This is the top of a wafer coater's cabinet. It carries the spindle unit (4 kg, 6,000 rpm) and must keep 200 ml of spilled solvent out of the cabinet. Datum: spindle axis, chassis top z 0.

- Chassis: M5 at (±150, -197) and (±150, 219).
- Spindle housing: 52 mm nose up to z 27; four M5 on a 70 mm circle at 45°, into its face at z 0.
- Drain socket: 27.8 mm nose at (0, 67) up to z 23; M4 at x ±19.
- Bowl: stands at z 15, 253 mm across its foot, 314 at its rim; round the spindle its underside is open, 90 mm wide and up to z 21.
- Bowl sensor: M8 × 1 from below at (0, -100).
- Hinge post: M5 at (±48, 190) and (±48, 214); brings 52 N m.
- Lock pillar: M5 at (0, -199) and (0, -177).
- Cable gland M12 at (75, -180).
- Earth and tie studs, M4 from below: (36, 150), (85, -130).
- Side covers: outside x ±178; M5 at z 5, y 0 and ±130.

Plan size up to 380 × 470; 200 a year.

Stiffness under the spindle and a leakproof top decide this piece. I mill it from 20 mm 6061 plate, 368 × 450. It weighs about 7 kg; in steel it would be 21.

A tray 332 mm square and 5 mm deep is sunk into it, which leaves 15 mm below. Round the bowl's foot it holds 0.30 l. An 86 mm island stays standing round the spindle, so the housing's screw heads sit level with the kerb and not in the spill. Post, pillar, gland and chassis screws are on the kerb too. Sensor and studs get blind holes from below, with at least 2.5 mm of floor left. The sensor's hole must be finished flat with an end mill, as drawn: the point of a 7 mm drill would go 2.1 mm deeper and leave only 0.4 mm.

The two bores through the tray have 0.2 mm of play and a chamfer underneath, so the O-rings on the noses slide in uncut. The deck overhangs the covers, which tuck into a rebate along both sides, so drips fall clear of the joint. The spindle unit's natural frequency on the plate has to be measured.

The model, in CadQuery:

```python
"""Deck. Here z 0 is the tray's floor, 15 mm above the chassis top."""

import cadquery as cq

DRAIN_Y = 67
MAGNET_AT = (0, -100)
NOSE_D = 52
BOLT_CIRCLE = 70
M4_SHORT = (4, 0.7, 9.5, 3.3, 11.5)
M5 = (5, 0.8, 15, 4.2, 18)
M8_FINE = (8, 1, 10.5, 7, 12.5)
M12_FINE = (12, 1.5, 11, 10.5, 20.5)
WIDTH = 360
FRONT_Y = -210
REAR_Y = 232
SHEET = 2
FLANGE_HOLE = 13
CLEAR = {3: 3.4, 4: 4.5, 5: 5.5, 6: 6.6}
SINK = {5: 11.2, 6: 13.44}
DECK_SCREW_X = 150
HALF = WIDTH / 2 - SHEET
DECK_SCREWS = [(s * DECK_SCREW_X, y) for s in (-1, 1) for y in (FRONT_Y + FLANGE_HOLE, REAR_Y - FLANGE_HOLE)]
PLATE, KERB, TRAY_W, TRAY_R, ISLAND_D, BORE_PLAY, BORE_LEAD = 15, 5, 332, 12, 86, 0.2, 0.8
EAVE, REBATE_H, EDGE_SCREWS, EDGE_SCREW_H, GLAND_AT = 4, 14, (-130, 0, 130), 5, (75, -180)  # the covers tuck under its eaves
DECK, DECK_Y = (WIDTH + 2 * EAVE, REAR_Y - FRONT_Y + 2 * EAVE), (FRONT_Y + REAR_Y) / 2
DECK_EARTH = (36, 150)
DECK_TIE = (85, -130)
SOCKET_NOSE = 27.8
SOCKET_PITCH = 38
HINGE_Y = 190
BARREL = 16
POST_T = 40
POST_SCREWS = (96, 24)
POST_Y = (POST_T - BARREL) / 2
PILLAR_Y = -188
PILLAR_PITCH = 22


def tapped(spots, d, pitch, deep, core, drilled):
    """Cuts a tapped hole down from each current location."""
    return spots.hole(d, deep).newObject(spots.vals()).hole(core, drilled)


def grid(pitch_x, pitch_y, at=(0, 0)):
    return [(at[0] + i * pitch_x / 2, at[1] + j * pitch_y / 2) for i in (-1, 1) for j in (-1, 1)]


def pair(pitch, at=(0, 0), upright=False):
    return [(at[0], at[1] + s * pitch / 2) if upright else (at[0] + s * pitch / 2, at[1]) for s in (-1, 1)]


DECK_BORES = [(NOSE_D + BORE_PLAY, (0, 0)), (SOCKET_NOSE + BORE_PLAY, (0, DRAIN_Y))]
POST_FEET = grid(*POST_SCREWS, (0, HINGE_Y + POST_Y)) + pair(PILLAR_PITCH, (0, PILLAR_Y), upright=True)

TOP = cq.Workplane("XY", origin=(0, 0, KERB))
UNDERSIDE = cq.Workplane(cq.Plane(origin=(0, 0, -PLATE), xDir=(1, 0, 0), normal=(0, 0, -1)))


def under(body, *places):
    # local y runs backwards on the underside
    return body.copyWorkplane(UNDERSIDE).pushPoints([(x, -y) for x, y in places])


deck = (
    cq.Workplane("XY", origin=(0, DECK_Y, -PLATE))
    .rect(*DECK)
    .extrude(PLATE + KERB)
    .edges("|Z")
    .fillet(EAVE)
)
rebates = (
    cq.Workplane("XY", origin=(0, DECK_Y, -PLATE))
    .pushPoints(pair(2 * HALF + DECK[0] - WIDTH))
    .rect(DECK[0] - WIDTH, DECK[1])
    .extrude(REBATE_H)
)
island = cq.Workplane("XY").circle(ISLAND_D / 2).extrude(KERB)
tray = (
    cq.Workplane("XY")
    .rect(TRAY_W, TRAY_W)
    .extrude(KERB)
    .edges("|Z")
    .fillet(TRAY_R)
    .cut(island)
)
deck = deck.cut(rebates).cut(tray)

for d, at in DECK_BORES:
    deck = under(deck, at).cskHole(d, d + 2 * BORE_LEAD, 60)
deck = under(deck, *DECK_SCREWS).hole(CLEAR[6])
deck = under(deck, *POST_FEET).cskHole(CLEAR[5], SINK[5], 90)
deck = deck.copyWorkplane(TOP).polarArray(BOLT_CIRCLE / 2, 45, 360, 4).cskHole(CLEAR[5], SINK[5], 90)

deck = tapped(under(deck, *pair(SOCKET_PITCH, (0, DRAIN_Y)), DECK_EARTH, DECK_TIE), *M4_SHORT)
deck = tapped(under(deck, MAGNET_AT), *M8_FINE)
deck = tapped(deck.copyWorkplane(TOP).pushPoints([GLAND_AT]), *M12_FINE)
for s in (-1, 1):
    side = cq.Workplane(cq.Plane(origin=(s * HALF, 0, EDGE_SCREW_H - PLATE), xDir=(0, 1, 0), normal=(s, 0, 0)))
    deck = tapped(deck.copyWorkplane(side).pushPoints([(y, 0) for y in EDGE_SCREWS]), *M5)

result = deck
```
